The forearm cuff of a support arm hangs on a level rod, and the rod has to swing about an upright 10 mm shaft. Your part joins the two.

With the shaft's axis as datum:
- two flanged plastic bushes run on the shaft, 12 mm outside, 7 mm long in all, flange 18 × 1 mm;
- the rod is 12 mm thick, with an M8 stud 11 mm long; its shoulder seats 26 mm from the axis;
- the arm's end block is 42 mm wide and ends 16 mm from the axis.

The cuff puts 123 N on the rod, 96 mm out. The swing must reach at least 90° each way, and the wearer wants an adjustable drag of about 1 N m, so that the cuff stays where he leaves it. Sweat and dust get everywhere. 200 a year.

The load tips the swivel on its shaft with 123 N × 0.096 m = 12 N m. I make the body 20 mm high, which sets the bushes' middles 15 mm apart. Each then takes about 790 N, or 11 MPa on 10 × 7 mm.

It is milled from 6061-T6 plate and anodised. Round the shaft the body has a radius of 12 mm, so it turns about 100° before it meets a corner of the arm's block. The other end is a flat face 24 mm wide, 26 mm from the axis, for the rod's shoulder. The M8 hole is 15.5 mm deep and stops 4.5 mm short of the bushes' bore.

The two bushes leave 8 mm free between them. An M5 thread enters there from the side, so that a soft-tipped set screw can press on the shaft itself and set the drag.

CAD program (CadQuery, mm):

```python
"""Swivel."""

import cadquery as cq

SWIVEL_R = 12
SWIVEL_H = 20
SWIVEL_NOSE = 26
SWIVEL_DEPTH = 15.5
DRAG_M = 5
SWIVEL_BUSH = (10, 12, 7, 18, 1)  # flanged plain bush
ROD_M = 8


swivel = (
    cq.Workplane("XY")
    .moveTo(0, -SWIVEL_R)
    .lineTo(SWIVEL_NOSE, -SWIVEL_R)
    .lineTo(SWIVEL_NOSE, SWIVEL_R)
    .lineTo(0, SWIVEL_R)
    .threePointArc((-SWIVEL_R, 0), (0, -SWIVEL_R))
    .close()
    .extrude(SWIVEL_H / 2, both=True)
    .faces(">Z")
    .workplane(origin=(0, 0, 0))
    .hole(SWIVEL_BUSH[1])
    .faces(">X")
    .workplane(origin=(0, 0, 0))
    .hole(ROD_M, SWIVEL_DEPTH)
    .cut(cq.Workplane("XZ").circle(DRAG_M / 2).extrude(2 * SWIVEL_R))
)

result = swivel
```
